- Two of these hold a lying steel drum on a trolley and keep it centred.
- Drum: 572 mm across the shell, 595 mm over hoops that lie elsewhere along its length.
- Datum: the trolley's centre plane (x = 0) and the height of the side rails' axes (z = 0).
- Side rails: 25 mm tubes running lengthways at x = ±250. The drum must not touch them.
- A 30 mm tube runs lengthways beneath, on the centre plane, with its top at z = -152.6. It hangs from this part.
- Load: up to 1,280 N straight down from the drum. A hand lever in the lengthways tube also pushes this part's middle up with 1,410 N.
- The joined part is closed at both ends and is later heated to about 200 °C.
- Needed: 6,000 a year.

A V touches a round shell on two flanks and centres it whatever its exact diameter. One bend in a 25 x 2 tube of S355 makes it.

The flanks rise at 32°. The shell rests 187 mm along each arm from the corner, on straight tube, and clears the side rails by 19 mm, or 7 mm at the hoops. The 90 mm bend radius brings the underside down exactly onto the lengthways tube, and the drum passes 37 mm above the bend.

Under the drum each end carries 640 N, 92 mm outside the contact: 59 N m, or 76 MPa. The lever's push governs: 705 N × 250 mm = 176 N m at the bend, or 229 MPa against 355.

Both ends are squeezed to an oval of about 29 x 18 mm and notched to the rail's radius. The narrower mouth sits on the rail's face and leaves room for a weld bead. A 3 mm hole, 60 mm from one rail's axis, vents the tube.

The part in FreeCAD (millimetres):

```python
"""Cradle."""

from math import atan2, cos, pi, radians, sin, tan

import FreeCAD as App
import Part
from FreeCAD import Vector

TUBE_D = 25
TUBE_WALL = 2  # one stock for the whole frame, sized for tipping 250 kg
WIDTH = 500
CRADLE_ANGLE, CRADLE_R = 32, 90
VENT_D = 3
VENT_AT = 60  # along the arm from one side rail's axis
FLAT_RUN = 1.2 * TUBE_D
CRADLE_SQUEEZE = 22  # a cradle's ends are squeezed oval from so far short of the side rail's axis
SIDE_X = WIDTH / 2
CRADLE_DROP = SIDE_X * tan(radians(CRADLE_ANGLE))


def round_to_slot(origin, normal, radius, width, height):
    """A loft from a circle at the origin to a slot FLAT_RUN along the normal."""
    x, y = (width - height) / 2, height / 2
    corner = atan2(y, x)
    x_dir = Vector(0, 1, 0)
    y_dir = normal.cross(x_dir)

    def rim(angle):
        return origin + x_dir * (radius * cos(angle)) + y_dir * (radius * sin(angle))

    def flat(u, v):
        return origin + normal * FLAT_RUN + x_dir * u + y_dir * v

    # the circle is drawn as four arcs, one for each side of the slot
    circle = Part.Wire([
        Part.Arc(rim(0), rim((pi - corner) / 2), rim(pi - corner)).toShape(),
        Part.Arc(rim(pi - corner), rim(pi), rim(pi + corner)).toShape(),
        Part.Arc(rim(pi + corner), rim(3 * pi / 2), rim(-corner)).toShape(),
        Part.Arc(rim(-corner), rim(-corner / 2), rim(0)).toShape(),
    ])
    slot = Part.Wire([
        Part.LineSegment(flat(x, y), flat(-x, y)).toShape(),
        Part.Arc(flat(-x, y), flat(-x - y, 0), flat(-x, -y)).toShape(),
        Part.LineSegment(flat(-x, -y), flat(x, -y)).toShape(),
        Part.Arc(flat(x, -y), flat(x + y, 0), flat(x, y)).toShape(),
    ])
    return Part.makeLoft([circle, slot], True)


def squeezed_end(origin, normal):
    """A tube's end, round at the origin and pressed shut further along the normal."""
    inside = pi * (TUBE_D - TUBE_WALL) / 2 - TUBE_WALL
    outer = round_to_slot(origin, normal, TUBE_D / 2, inside + 2 * TUBE_WALL, 2 * TUBE_WALL)
    return outer.cut(round_to_slot(origin, normal, TUBE_D / 2 - TUBE_WALL, inside, 0.05))


def cradle_path(short):
    """The cradle's centre line, ending so far short of the side rails' axes."""
    x, z = SIDE_X - short * cos(radians(CRADLE_ANGLE)), -short * sin(radians(CRADLE_ANGLE))
    return [Vector(-x, 0, z), Vector(0, 0, -CRADLE_DROP), Vector(x, 0, z)]


start, vee, end = cradle_path(CRADLE_SQUEEZE)

# the bend's tangent points and its lowest point
bend_x = CRADLE_R * sin(radians(CRADLE_ANGLE))
bend_z = -CRADLE_DROP + bend_x * tan(radians(CRADLE_ANGLE))
bend_low = -CRADLE_DROP + CRADLE_R / cos(radians(CRADLE_ANGLE)) - CRADLE_R
bend_start, bend_end = Vector(-bend_x, 0, bend_z), Vector(bend_x, 0, bend_z)
path = Part.Wire([
    Part.LineSegment(start, bend_start).toShape(),
    Part.Arc(bend_start, Vector(0, 0, bend_low), bend_end).toShape(),
    Part.LineSegment(bend_end, end).toShape(),
])


def sweep_circle(radius):
    """A round bar along the path."""
    section = Part.Wire([Part.makeCircle(radius, start, vee - start)])
    return path.makePipeShell([section], True, False)


cradle = sweep_circle(TUBE_D / 2).cut(sweep_circle(TUBE_D / 2 - TUBE_WALL))

for point in (start, end):
    cradle = cradle.fuse(squeezed_end(point, (point - vee).normalize()))

rails = [
    Part.makeCylinder(TUBE_D / 2, 2 * TUBE_D, Vector(x, -TUBE_D, 0), Vector(0, 1, 0))
    for x in (-SIDE_X, SIDE_X)
]
vent = Part.makeCylinder(VENT_D / 2, TUBE_D, cradle_path(VENT_AT)[0], Vector(0, 1, 0))

result = cradle.cut(rails).cut(vent)
Part.show(result)
```
